This part closes the underside of a robot arm's base, where the supply wires are joined. The base stands on a flat steel plate. Datum: the base axis and the mounting face.

- The base has a round recess, 131 mm across and 4.5 mm deep, with a 110 mm opening in its floor.
- Six M3 threads in the recess floor, on a 120 mm circle, the first at 30°.
- A flat rubber gasket lies on the recess floor, 110 mm inside and 130 mm outside, 0.85 mm thick when squeezed.
- Nothing, screw heads included, may touch the mounting plate. The M3 button heads are 1.65 mm high.
- Keeps out dust and splashes (IP54), 0 to 50 °C.
- Must come off for service.
- 600 a year.

The recess sets the thickness. From 4.5 mm the gasket takes 0.85 and the screw heads 1.65, which leaves 2.0 mm. A 2 mm sheet would put the heads level with the mounting face, so I take 1.5 mm and keep 0.5 mm of air.

A flat disc needs no forming, so it is laser-cut from 5052-H32 aluminium, which resists damp without paint, and tumbled to take off the burr. At 130 mm across it covers the whole gasket and has 0.5 mm of play all round in the recess.

Six 3.4 mm holes match the threads, with 0.2 mm of play round each screw. They lie 60 mm apart, and 3.3 mm of metal remains between hole and edge. The holes are evenly spaced and the disc has no right or wrong side, so it fits in any of six positions.

CAD program (CadQuery, mm):

```python
"""Base cover. z = 0 is its outer face, 2.15 mm above the mounting face; z points up into the base."""

import cadquery as cq

CLEAR = {2: 2.4, 3: 3.4, 4: 4.5, 8: 9}
COVER_R = 65
COVER_T = 1.5
COVER_PCR = 60

result = (
    cq.Workplane("XY")
    .circle(COVER_R)
    .extrude(COVER_T)
    .faces(">Z")
    .workplane(origin=(0, 0, COVER_T))
    .polarArray(COVER_PCR, 30, 360, 6)
    .hole(CLEAR[3])
)
```
